- Closes an access window in the side of a welding robot's turret, where motor leads pass behind it.
- Datum: the window's centre, on a milled iron frame.
- Window: 76 × 60 mm. Frame: 126 × 108 mm, with 13 mm corners.
- Four M4 threads, 9 mm deep, at x ±50, y ±40.
- Keeps out spatter, dust and fingers; the space behind is drained and needs no tight seal.
- People and hoses brush past, so nothing may catch on it.
- No machine load.
- A fitter opens it for service.
- 600 needed each year.

Nothing loads this cover, so its thickness comes from the screws. I want their heads below the surface. An M4 head is 4 mm high and sits in a counterbore 4.5 mm deep. With 9.53 mm plate, 5 mm stays under the head, and an M4 × 12 screw still gets 7 mm of thread.

The outline is 128 × 110 mm with 14 mm corners. It overlaps the frame by 1 mm all round, which hides small errors of the cast edge.

6061 aluminium keeps it light to hold while the screws go in, and it cuts and mills quickly. The blank is cut by laser. The mill then rounds the outer edge to 3 mm, so that hoses slide over it, and sinks the holes. It is tumbled and painted.

The part in CadQuery (millimetres):

```python
"""Turret plate."""

import cadquery as cq

CLEAR_DRILL = {3: 3.4, 4: 4.5, 5: 5.5, 6: 6.6, 8: 9, 10: 11, 12: 13.5}
COUNTERBORE = {3: 6.5, 4: 8, 5: 10, 6: 11, 8: 15, 10: 18, 12: 20}

LID_SIZE = (128, 110)
LID_R = 14
LID_T = 9.53
LID_EDGE = 3
LID_SCREWS = (100, 80)

lid = (
    cq.Workplane("XY")
    .box(*LID_SIZE, LID_T, centered=(True, True, False))
    .edges("|Z")
    .fillet(LID_R)
    .faces(">Z")
    .edges()
    .fillet(LID_EDGE)
)

lid = (
    lid.faces(">Z")
    .workplane(origin=(0, 0, LID_T))
    .rarray(*LID_SCREWS, 2, 2)
    .cboreHole(CLEAR_DRILL[4], COUNTERBORE[4], 4.5)
)

result = lid
```
